A band of light runs round a delivery robot's chest. This piece covers the lamps on one half of the front panel and spreads their light.

Coordinates from the robot's axis and the band's mid-height, in mm:
- The panel's outside is flat and upright at y = -180 out to x = 113, then turns back round a corner of 62 radius.
- It stays upright for 23 above and below mid-height.
- Lamps shine through six 8 mm holes on mid-height, from x = 55 to 105. Their board lies against the back of the panel's 3 mm wall.
- An oval window ends at x = 43.
- The front panel ends at a seam at x = 149. The side panel beyond it has its own light strip and is taken off sideways, so a 1 mm gap is needed there.
- Bags brush against it.
- 2,000 a year, half of them for the opposite hand.

The lamps are points 10 mm apart and should look like a line, so the lens is opal acrylic, 3 mm thick, which is also stiff enough to be brushed by bags. It is 22 mm high: the slot for the lamps takes 8 mm and leaves 7 mm above and below to glue.

Opal alone isn't enough. An opal sheet evens out lamps that are about as far apart as they lie behind it; at 10 mm apart and only 3 mm behind, they would show as six bright spots. So I ask the front panel's designer for one slot in place of the six holes, 8 mm high from x = 51 to 109. Of the lamp board's designer I ask 21 lamps in place of six, 2.5 mm apart from x = 55 to 105, which share the six lamps' current. At 2.5 mm apart and 3 mm behind, they merge into a line. The lens is drawn to cover that slot: it starts 7.5 mm before it, and beyond it has another 4 mm of flat panel to glue to.

The shape is a plain strip with one bend, so I laser-cut it flat and bend it hot over a form. No mould is needed. Upper and lower halves are alike, so the same piece, turned over, fits the other side.

It starts at x = 43.5, half a millimetre from the oval window, and runs flat to x = 115.5. There it bends back with an inside radius of 59.6 mm, a little tighter and further out than the panel's corner. The bend therefore stands up to 1 mm clear, and an imperfect one can't lift the flat off its adhesive. The outer end is cut on the corner's radius at x = 148.5, half the seam's gap.

The model, in CadQuery:

```python
"""Front lens."""

import math
import cadquery as cq

GAP = 1                     # seam between two shells
TRIM = 0.07                 # the lens's flat is drawn so much nearer the panel, which leaves 0.03 of the adhesive line
BOND = 0.1                  # adhesive line
SKIRT_ROWS = [(424, 219, 228, 220, 205), (442, 217, 222, 217, 198), (490, 208, 206, 209, 167), (540, 197, 193, 201, 131), (590, 186, 185, 195, 97),
              (640, 178, 181, 191, 72), (687, 175, 180, 190, 62)]
WAIST = SKIRT_ROWS[-1][1:]
SEAM_X = 149
BAND_H = 22
BAND_T = 3
BAND_PLAN = (WAIST[0], WAIST[1] - TRIM, WAIST[2], WAIST[3] - 2.5)       # glued on its flats, clear of the corners
OVAL = (43, 20, 7)                          # half width, half height, depth


def plan(half, front, back, corner, less=0):
    """A rounded outline seen from above."""
    return (
        cq.Sketch()
        .push([(0, (back - front) / 2)])
        .rect(2 * (half - less), front + back - 2 * less)
        .reset()
        .vertices()
        .fillet(corner - less)
    )


def band(x, y):
    """A length of the light band, on the left half of the waist."""
    base = cq.Workplane("XY", origin=(0, 0, -BAND_H / 2))
    outer = base.placeSketch(plan(*BAND_PLAN, less=-BOND - BAND_T)).extrude(BAND_H)
    inner = base.placeSketch(plan(*BAND_PLAN, less=-BOND)).extrude(BAND_H)
    length = base.polyline(list(zip(x, y))).close().extrude(BAND_H)
    return outer.cut(inner).intersect(length)


def band_joint(shift):
    """The corner's centre, and a place far out on the radius through the seam."""
    half, front, _, corner = BAND_PLAN
    angle = math.asin((SEAM_X + shift - half + corner) / corner)
    return (half - corner, corner - front), (half - corner + 200 * math.sin(angle), corner - front - 200 * math.cos(angle))


(x0, y0), (x1, y1) = band_joint(-GAP / 2)

result = band((OVAL[0] + 0.5, x0, x1, OVAL[0] + 0.5), (y0, y0, y1, y1))
```
